- Turns a robot's arm, which must slide off outward.
- Datum: outer face of the outer bearing, outward positive.
- Bearings: bore 12 mm, inner rings 17 mm outside, from -23 to 0.
- Clamping collar, bore 12 mm: -35 to -23, set screw at -31.5. Coupling, bore 12 mm: -52.5 to -35.5, M4 screw at -42.5. Both screws come from above.
- Bearing housing: ends at 3, with a 24 mm hole and a stop slot in its face, 5.4 mm wide, 5 mm deep, radius 20 mm.
- A fixed cover with a 53 mm hole lies from 5.5 to 8.
- Arm hub: starts at 11, bore 16 mm, 19 mm deep, with a 5.1 mm driving hole at radius 17 mm, 45 degrees below level and to the left as seen from outside, on both arms with the arm hanging, and an M6 set screw at 21.5.
- With the arm hanging, the stop sits 35 degrees off the top, to opposite sides on left and right arms.
- Loads: 4.5 N m driving; 17 N m bending or against the stop.
- 600 a year.

Everything is concentric, so the shaft is turned in one piece, 81 mm long, from free-cutting steel, and blackened.

The bearings fix the 12 mm diameter. The 17 N m pull gives 17,000 / 170 mm³ = 100 MPa there, comfortable for this steel. A 16.5 mm shoulder bears on the inner ring only.

The 50 mm flange, 7 mm thick, has reamed 4.98 mm holes in which 5 mm dowel pins are pressed. One hole at radius 17 mm is for driving the arm. Two at radius 20 mm are for the stop; each arm uses one of them, so a single shaft fits left and right. The flange runs 1 mm clear of the housing.

The arm slides on a 15.97 mm stub, 0.03 mm under its bore. A groove 13 mm in diameter takes the set screw, so the burr it raises can't lock the hub on.

At the inner end a milled flat, 23 mm long, seats the screws of both coupling and collar.

The part in build123d (millimetres):

```python
"""Shoulder shaft. The centre hole stays in its inner end.

z runs outward from that end, so the brief's datum is at z = 51; y is up while the arm hangs.
Names that end in _X are distances from the robot's middle, where the datum is at 198.
"""

import math
from build123d import *

DRUM_X = 209
SHAFT_END_X = 147
COLLAR_X = 163
BEARINGS_X = 175
HUB_X = 202
DRIVE_PIN_R = 17
STOP_PIN_R = 20
STOP_PIN_SEAT = 4.98
COLLAR_W = 7
ARM_BACK = 20
ARM_FORWARD = 90
ARM_HUB_L = 19
ARM_HUB_BORE = 16
ARM_HUB_TURN = 225
ARM_SCREW_Z = 10.5


def sin(degrees):
    return math.sin(math.radians(degrees))


def cos(degrees):
    return math.cos(math.radians(degrees))


def tan(degrees):
    return math.tan(math.radians(degrees))


def polar(r, degrees):
    return r * cos(degrees), r * sin(degrees)


def slab(x=(-900, 900), y=(-900, 900), z=(-900, 1900)):
    return Solid.make_box(x[1] - x[0], y[1] - y[0], z[1] - z[0], Plane((x[0], y[0], z[0])))


def rod(d, z0, z1, place=Location(), d1=None):
    """A cylinder along the z of place; with d1, a cone."""
    base = Plane.XY.offset(z0)
    return place * (Solid.make_cone(d / 2, d1 / 2, z1 - z0, base) if d1 else Solid.make_cylinder(d / 2, z1 - z0, base))


def turned(outline):
    """A body of revolution about z from its (diameter, z) corners."""
    return Solid.revolve(Face(Wire.make_polygon([(d / 2, 0, z) for d, z in outline])), 360, Axis.Z)


HOUSING_BORE = 23
STOP_OFFSET = (ARM_FORWARD - ARM_BACK) / 2
STOP_SPOTS = [polar(STOP_PIN_R, 90 + s * STOP_OFFSET) for s in (1, -1)]  # one for the left arm, one for the right
SHAFT_SEAT, SHAFT_FLANGE, SHAFT_FACE = (x - SHAFT_END_X for x in (BEARINGS_X + HOUSING_BORE, HUB_X, DRUM_X))
SHAFT_FLAT = (5, COLLAR_X + COLLAR_W - SHAFT_END_X)  # from the axis, length
SHAFT_STUB_D, SHAFT_L = ARM_HUB_BORE - 0.03, SHAFT_FACE + ARM_HUB_L
SHAFT_OUTLINE = [(11, 0), (12, 0.5), (12, SHAFT_SEAT), (16.5, SHAFT_SEAT), (16.5, SHAFT_FLANGE), (49, SHAFT_FLANGE), (50, SHAFT_FLANGE + 0.5), (50, SHAFT_FACE),
                 (SHAFT_STUB_D, SHAFT_FACE), (SHAFT_STUB_D, SHAFT_L - 0.5), (SHAFT_STUB_D - 1, SHAFT_L)]
SHAFT_GROOVE = (13, SHAFT_FACE + ARM_SCREW_Z - 3.5, SHAFT_FACE + ARM_SCREW_Z + 3.5)  # the arm's set screw bears in it, so that its burr doesn't lock the hub on
DRIVE_PIN_SPOT = polar(DRIVE_PIN_R, ARM_HUB_TURN)

d, z0, z1 = SHAFT_GROOVE
with BuildPart() as shaft:
    add(turned([(0, 2.5), (5 * tan(30), 0), *SHAFT_OUTLINE, (0, SHAFT_L)]))
    add([slab(y=(SHAFT_FLAT[0], 10), z=(-1, SHAFT_FLAT[1])), turned([(d, z0), (ARM_HUB_BORE + 1, z0), (ARM_HUB_BORE + 1, z1), (d, z1)])], mode=Mode.SUBTRACT)
    add([rod(STOP_PIN_SEAT, SHAFT_FLANGE - 1, SHAFT_FACE + 1, Pos(*p)) for p in (*STOP_SPOTS, DRIVE_PIN_SPOT)], mode=Mode.SUBTRACT)

result = shaft.part
```
